Design the long lid under the inner link of a carrier-handling arm. The link is milled open from below and is soft in twist until something closes it.

Datum is the shoulder axis on the link's underside; x runs to the elbow axis at 300 mm. The link is 196 wide with round ends of radius 98. Its edge is a flat land 10 wide, with a gasket just inside. A rib, flush with the land, stands across the middle from x = 86 to 114 and is 104 long. A short lid round the shoulder ends at x = 100 on that rib and stays in place when yours is removed.

At full reach half the lifted carrier, 377 N, acts 339 beside the link's axis: 128 N m of twist. The worst comes in mid-stroke, with the link 57.5° off the fork's path: half the carrier's resting weight, 343 N, then acts 672 beside the axis, which makes 230 N m. The fork and the outer link weigh on it too, and add about 60 N m there. The closed section measures about 181 × 57 between the middles of its walls.

A belt adjuster with a slotted head pivots at (202, 45.8). It must be reached from below without taking the lid off. Clean room; 48 pieces a year.

The twist decides this part. A closed box carries the whole 290 N m as a shear of 290,000 / (2 × 181 × 57) = 14.1 N/mm round its walls, and the lid is one of those walls. The joints pass it on by friction, so the lid must bear metal to metal and not on the gasket. With screws about 50 mm apart, each would have to pass roughly 700 N.

M4 screws fall short of that. In A2-70 stainless, tightened to 70% of yield, each clamps with 2.8 kN and holds about 415 N at a friction of 0.15, so the lid would slip in mid-stroke. M5 screws clamp with 4.5 kN and hold 670 N, which is still too little at that pitch, above all at the round end, where they would stand 58 apart and each pass 820 N. So the lid has thirty-two M5 screws, 21 to 29 apart along the land and on the rib. Each passes 510 N at most, next to the gaps of 51 between rib and land, where the link has nothing to screw into.

The link's designer is asked for thirty-two M5 threads at the same places, 9 deep, for screws 12 long.

It is cut by laser from 5 mm stainless steel, which is about three times as stiff in shear as aluminium of the same thickness. Then it is drilled, countersunk and tapped, and its straight end is milled in the same clamping, because a laser cut strays by more than the seam allows. It is painted last, with that end, the thread, the countersinks and the face to the link masked; the link's land must be bare too.

Twenty-seven M5 screws follow the land. Five more hold the straight end to the rib, where the lid would otherwise have a free edge across the link. That end stops 0.05 mm past x = 100, so the lid comes away without disturbing the short one.

An M6 thread over the adjuster's pivot admits a screwdriver and is closed by a set screw. The outline stands 2 mm proud of the link.

The part in FreeCAD (millimetres):

```python
"""Inner lid. z = 0 is its outer, lower face; the link's underside lies on z = 5."""

import math
import FreeCAD as App
import Part
from FreeCAD import Vector


def polar(radius, angle):
    return radius * math.cos(math.radians(angle)), radius * math.sin(math.radians(angle))


LINK = 300
LID_T, LID_PROUD = 5, 2  # the steel lids bear metal to metal and close the links to box sections
INNER_R = 98
INNER_LAND = 10
IDLER_THROW = 5
INNER_IDLER = (197, 45.8)  # in the middle of its throw: the belt's path can be set from 967.2 to 970.5
INNER_LID_R = INNER_R - INNER_LAND / 2
INNER_SEAM = 100
SEAM_GAP = 0.1
SEAM_SCREW = 7
SCREW_D, SCREW_CLEARANCE = 5, 5.5
PLUG_D = 6

# Screws round the end, along the flanks and along the seam, close enough to carry the twist by friction
seam_x = INNER_SEAM + SEAM_SCREW
half = [polar(INNER_LID_R, 90 + 180 * k / 10) for k in range(11)]
INNER_LID_POINTS = [(LINK - u, v) for u, v in half]
INNER_LID_POINTS += [(x, y) for x in (seam_x, 128.5, 150, 175, 200, 225, 250, 275) for y in (-INNER_LID_R, INNER_LID_R)]
INNER_LID_POINTS += [(seam_x, y) for y in (0, -21, 21, -42, 42)]
INNER_PLUG = (INNER_IDLER[0] + IDLER_THROW, INNER_IDLER[1])  # a belt is tensioned through this


def lid_piece():
    """A link's lid, beyond its seam."""
    r = INNER_R + LID_PROUD
    x = INNER_SEAM + SEAM_GAP / 2
    a, b = Vector(x, -r, 0), Vector(LINK, -r, 0)
    c, d = Vector(LINK, r, 0), Vector(x, r, 0)
    edges = [
        Part.LineSegment(a, b).toShape(),
        Part.Arc(b, Vector(LINK + r, 0, 0), c).toShape(),
        Part.LineSegment(c, d).toShape(),
        Part.LineSegment(d, a).toShape(),
    ]
    return Part.Face(Part.Wire(edges)).extrude(Vector(0, 0, LID_T))


def clear(points):
    """Clearance holes for a row of screws, with their countersinks."""
    r, mouth = SCREW_CLEARANCE / 2, 1.12 * SCREW_D
    depth = mouth - r
    sink = Part.makeCone(mouth, r, depth)
    shank = Part.makeCylinder(r, LID_T + 0.5 - depth, Vector(0, 0, depth))
    tool = sink.fuse(shank)
    return [tool.translated(Vector(x, y, 0)) for x, y in points]


def tap(point):
    """A tapped hole through the lid."""
    return Part.makeCylinder(PLUG_D / 2, LID_T + 2, Vector(*point, -1))


def make_inner_lid():
    lid = lid_piece()
    for tool in clear(INNER_LID_POINTS):
        lid = lid.cut(tool)
    return lid.cut(tap(INNER_PLUG))


result = make_inner_lid()
Part.show(result)
```
